- Joins a swinging arm to the end of its shaft, outside a robot's wheel.
- Datum: this part's inner face, outward positive.
- Shaft: hexagon, 7.97 mm across flats, from 0 to 10.2, then an M5 stud. Inside 0 it is round, 9.97 mm, and its shoulder there stops this part when the nut is tightened.
- A bronze thrust washer, 18 mm outside with a 10.2 mm bore, lies just inside the datum.
- Arm: 2.5 mm sheet of hard aluminium, clamped from outside by a nut with a 15 mm washer.
- Wheel: a ring of 20.4 mm inner radius surrounds this part up to 4.8 mm. The arm must clear it by 3 mm.
- Torque up to 5 N m, either way, without rattle on the shaft.
- A fall onto the side sends about 8 kN inward through this part into the thrust washer.
- Sand and salt water. 400 a year.

Thin aluminium sheet straight on an 8 mm hexagon would wear loose. Contact pressure falls with the square of the size, so the outside hexagon is 11 mm across flats and nearly halves it, to about 60 MPa on average and 120 MPa at the corners at 5 N m, far below the sheet's yield. It is 2.3 mm long, 0.2 mm less than the sheet, so the nut clamps the arm and not the hub.

The arm rests on a 21 mm flange that ends at 8.3 mm, which clears the wheel's ring by 3.5 mm. At the inner end a 17 mm collar spreads the 8 kN over the thrust washer.

The neck between them is 15 mm thick. An M3 set screw in it, 4 mm from the inner face, presses on a flat of the shaft and takes up the play.

420 stainless is strong enough for the side blow and rusts less than alloy steel, though it needs a rinse after salt water. The hub is turned, the outer hexagon milled and the inner one broached.

CAD program (CadQuery, mm):

```python
"""Flipper hub."""

import math

import cadquery as cq


def stepped(*steps):
    """The (radius, z) corners of a turned outline. A step is diameter, length and the chamfers at its two ends."""
    points, z = [], 0.0
    for d, length, first, last in steps:
        r, end = d / 2, z + length
        points += [(r - first, z), (r, z + first)] if first else [(r, z)]
        points += [(r, end - last), (r - last, end)] if last else [(r, end)]
        z = end
    return points


PLAY = 0.03  # between the outside hexagon and the arm; it comes off the hexagon
HEX_AF = 8
BLADE_T = 2.5
HUB_NECK = 5.8
HUB_NECK_D = 15
HUB_FLANGE = 2.5
HUB_COLLAR, BLADE_AF = 1.2, 11  # a thrust collar, and the hexagon that drives the blade
HUB_OUTLINE = stepped(
    (17, HUB_COLLAR, 0.2, 0),
    (HUB_NECK_D, HUB_NECK - HUB_COLLAR, 0, 0),
    (21, HUB_FLANGE, 0.5, 0.3),
    (12.5, BLADE_T - 0.2, 0, 0.3),
)
HUB_SCREW_AT, HUB_SCREW_TURN = 4, 60  # its set screw takes up the play on the shaft's hexagon

HUB_H = HUB_OUTLINE[-1][1]


def hexagon(flats):
    """The corners of a hexagon, the first on +x, from its width across flats."""
    r = flats / 2 / math.cos(math.pi / 6)
    return [(r * math.cos(i * math.pi / 3), r * math.sin(i * math.pi / 3)) for i in range(6)]


def beside_hexagon(flats, z, height):
    """What is milled off a round end for a hexagon."""
    return (
        cq.Workplane("XY", origin=(0, 0, z))
        .circle(flats)
        .polyline(hexagon(flats - PLAY))
        .close()
        .extrude(height)
    )


shaft_hexagon = cq.Workplane("XY").polyline(hexagon(HEX_AF)).close().extrude(HUB_H)

set_screw = (
    cq.Workplane("XZ", origin=(0, 0, HUB_SCREW_AT))
    .circle(3 / 2)
    .extrude(-HUB_NECK_D / 2)
    .rotate((0, 0, 0), (0, 0, 1), HUB_SCREW_TURN)
)

hub = (
    cq.Workplane("XZ")
    .polyline([(0, 0), *HUB_OUTLINE, (0, HUB_H)])
    .close()
    .revolve(360, (0, 0), (0, 1))
    .cut(beside_hexagon(BLADE_AF, HUB_NECK + HUB_FLANGE, BLADE_T))
    .cut(shaft_hexagon)
    .cut(set_screw)
)

result = hub
```
